- Closes a toy robot's shoulder gearbox and fixes it to the torso. 200,000 a year.
- Datum: hub axis = z, case floor = 0 (mm).
- Case rim at z 23.9, 1.3 wide, its inner line 0.3 outside these corners (x, y): 13.6, 13.6 (r 13.5); -3, 13.6; -26, 11.6 (r 9.6); -25, -12; -20.5, -23.5 (r 2); -7.5, -23.5; -7.5, -29.5; 19.8, -29.5; 19.8, -8.5; 13.6, -8.5.
- Case screw bosses for 2.2 screws: 16.4, -5.6; -15.5, -26; -28.2, -3.
- Hub: 15 across, turning; flange below, top at z 23.75.
- Gear pins, 2 across, ending at z 23.95: at -15, -9.1 (gear top z 12.25) and -15.9, 2.4 (gear top z 20.9).
- Motor: x -5.5 to 19.5, axis y -19, flat top z 15.1.
- Torso bosses for 2.6 screws at z 31.5: 3.0, 11.2 and -3.4, -12.6; screws run along x turned by -15°. The bosses' faces lie 1.05 from these points along the screws, towards +x in the left shoulder and towards -x in the right; the same lid serves both.
- Arm torque: 0.27 N m.

Everything in the case stands on its floor, so the lid has to hold each item from above. A 1.5 mm plate follows the rim. Two hollow posts reach down to 0.2 mm above the gears; they hold the pins' upper ends and limit the gears' end play. Two ribs stop 0.03 mm above the motor's flat, so it cannot lift. The hub turns in a 15.25 mm hole, and the plate keeps its flange down with 0.15 mm of play.

The arm's torque leaves through two lugs 24.6 mm apart: 0.27 / 0.0246 = 11 N each. They are 2 mm thick and 7.2 mm wide, and stand on the plate beside the hub. Their 2.9 mm screw slots are open at the outer end.

ABS is stiff enough for this and moulds accurately. All posts, ribs and lugs lie along z and carry draft, so the mould opens straight, parted at the plate.

CAD program (build123d, mm):

```python
"""Shoulder lid."""

import math
from build123d import *

SHOULDER_Z = 275
RIB = 1.3
DRAFT = 1.0
PIN_DRAFT = 0.7
SMALL = (2.2, 1.75, 2.5, 4.6, 4.8)
MODULE = 0.5
HEAVY_MODULE = 0.7
SHIFT = 0.35
PINION_T, WHEEL_T, BIG_T = 10, 30, 36
PIN = 2
FACE = 2.2
GEAR_L = 5.8
MOTOR_FLATS = 15.1
MOTOR_L = 25
DRIVE_X, DRIVE_TURN, DRIVE_TOP, CASE_WALL = 9.5, 15, 23.9, 1.5
WORM_D = 5
MOTOR_AT = (-5.5, -19, MOTOR_FLATS / 2)
WORM_WHEEL_AT = (-15, MOTOR_AT[1] + WORM_D / 2 + MODULE * (WHEEL_T / 2 - SHIFT) + 0.1)
WORM_WHEEL_Z = MOTOR_AT[2] - FACE / 2
MIDDLE_CENTRES, CLUTCH_CENTRES = (m * (PINION_T + BIG_T) / 2 for m in (MODULE, HEAVY_MODULE))
CLUTCH_Z = 16.6
CLUTCH_FACE = 4
HUB_D = 15
HUB_LID_PLAY = 0.25
DRIVE_SCREWS = ((16.4, -5.6), (-15.5, -26), (-28.2, -3))
DRIVE_LUGS = ((41, 286.6), (41, 262))


def tan(degrees):
    return math.tan(math.radians(degrees))


def polar(r, degrees):
    return r * math.cos(math.radians(degrees)), r * math.sin(math.radians(degrees))


def oblong(x0, x1, z0, z1, r=0):
    return [(x0, z0, r), (x1, z0, r), (x1, z1, r), (x0, z1, r)]


def outline(points, place, grow=0.0):
    """A closed wire through points with rounded corners, grown outward; place turns (u, v) into a point in space."""
    flat = [Vector(p[0], p[1]) for p in points]
    turn = math.copysign(1, sum(a.cross(b).Z for a, b in zip(flat, flat[1:] + flat[:1])))
    corners = []
    for k, p in enumerate(flat):
        a, b = (p - flat[k - 1]).normalized(), (flat[(k + 1) % len(flat)] - p).normalized()
        p += Vector(a.Y + b.Y, -a.X - b.X) * (turn * grow / (1 + a.dot(b)))
        r = points[k][2] if len(points[k]) > 2 else 0
        if not r:
            corners.append([p])
            continue
        r, half_angle = max(r + grow * turn * math.copysign(1, a.cross(b).Z), 0.2), math.acos(a.dot(b)) / 2
        corners.append([p - a * r * math.tan(half_angle), p + (b - a).normalized() * r * (1 / math.cos(half_angle) - 1), p + b * r * math.tan(half_angle)])
    corners, edges = [[place(p.X, p.Y) for p in corner] for corner in corners], []
    for corner, following in zip(corners, corners[1:] + corners[:1]):
        if len(corner) == 3:
            edges.append(Edge.make_three_point_arc(*corner))
        edges.append(Edge.make_line(corner[-1], following[0]))
    return Wire(edges)


PLACES = {"X": lambda w: lambda u, v: Vector(w, u, v), "Y": lambda w: lambda u, v: Vector(u, w, v), "Z": lambda w: lambda u, v: Vector(u, v, w)}


def prism(points, start, end, draft=0.0, grow=0.0, along="Y"):
    """An outline drawn out from start to end, narrowing by the draft angle (widening, if that is negative)."""
    base = outline(points, PLACES[along](start), grow)
    if not draft:
        return Solid.extrude(Face(base), PLACES[along](end - start)(0, 0))
    return Solid.make_loft([base, outline(points, PLACES[along](end), grow - tan(draft) * abs(end - start))], ruled=True)


def rod(at, d, start, end, draft=0.0, along="Y"):
    """A round post of diameter d at start, narrowing towards end by the draft angle."""
    seam = PLACES[along](0)(*polar(1, 37))
    plane = Plane(PLACES[along](start)(*at), x_dir=seam, z_dir=PLACES[along](end - start)(0, 0))
    length = abs(end - start)
    return Solid.make_cone(d / 2, d / 2 - tan(draft) * length, length, plane) if draft else Solid.make_cylinder(d / 2, length, plane)


def bearing_of(a, b):
    return math.degrees(math.atan2(b[1] - a[1], b[0] - a[0]))


def middle_gear_at():
    reach = math.hypot(*WORM_WHEEL_AT)
    between = math.degrees(math.acos((reach ** 2 + CLUTCH_CENTRES ** 2 - MIDDLE_CENTRES ** 2) / (2 * reach * CLUTCH_CENTRES)))
    return polar(CLUTCH_CENTRES, bearing_of((0, 0), WORM_WHEEL_AT) - between)


def drive_outline():
    """The inside of the case, round gears, worm and motor."""
    x, y, _ = MOTOR_AT
    return [(13.6, 13.6, 13.5), (-3, 13.6), (-26, 11.6, 9.6), (-25, -12), (-20.5, y - 4.5, 2), (x - 2, y - 4.5), (x - 2, y - 10.5), (x + MOTOR_L + 0.3, y - 10.5), (x + MOTOR_L + 0.3, y + 10.5), (13.6, y + 10.5)]


x, y, z = MOTOR_AT
middle, lean, top = middle_gear_at(), DRIVE_TOP * tan(PIN_DRAFT), DRIVE_TOP + CASE_WALL
with BuildPart() as part:
    add(prism(drive_outline(), DRIVE_TOP, top, DRAFT, CASE_WALL - 0.2 + lean, "Z"))
    add([rod(spot, SMALL[3] + 1, DRIVE_TOP, top, DRAFT, "Z") for spot in DRIVE_SCREWS])
    add(rod(WORM_WHEEL_AT, 4.2, WORM_WHEEL_Z + GEAR_L + 0.2, DRIVE_TOP + 0.5, -PIN_DRAFT, "Z"))
    add(rod(middle, 4.6, CLUTCH_Z + CLUTCH_FACE + 0.5, DRIVE_TOP + 0.5, -DRAFT, "Z"))
    add([prism(oblong(x + k, x + k + RIB, y - 5, y + 3.5), MOTOR_FLATS + 0.03, DRIVE_TOP + 0.5, -DRAFT, along="Z") for k in (4, 16)])  # hold the motor down
    for lug_x, lug_z in DRIVE_LUGS:  # slotted lugs for the torso's bosses
        up, out = lug_z - SHOULDER_Z, lug_x - DRIVE_X
        lug = prism(oblong(-1, 1, up - 3.6, up + 3.6), top - 0.5, out + 3, PIN_DRAFT, 0.05, "Z")
        slot = prism([(up - 1.45, out - 1.45, 1.3), (up + 1.45, out - 1.45, 1.3), (up + 1.6, out + 4), (up - 1.6, out + 4)], -2, 2, along="X")
        add(Rot(0, 0, -DRIVE_TURN) * lug.cut(slot))
    add([rod(spot, PIN + 0.04, 10, DRIVE_TOP + 0.1, along="Z") for spot in (WORM_WHEEL_AT, middle)], mode=Mode.SUBTRACT)
    add([rod((0, 0), HUB_D + HUB_LID_PLAY, 20, top + 0.01, along="Z"), *(rod(spot, SMALL[2], 20, 30, along="Z") for spot in DRIVE_SCREWS)], mode=Mode.SUBTRACT)

result = part.part
```
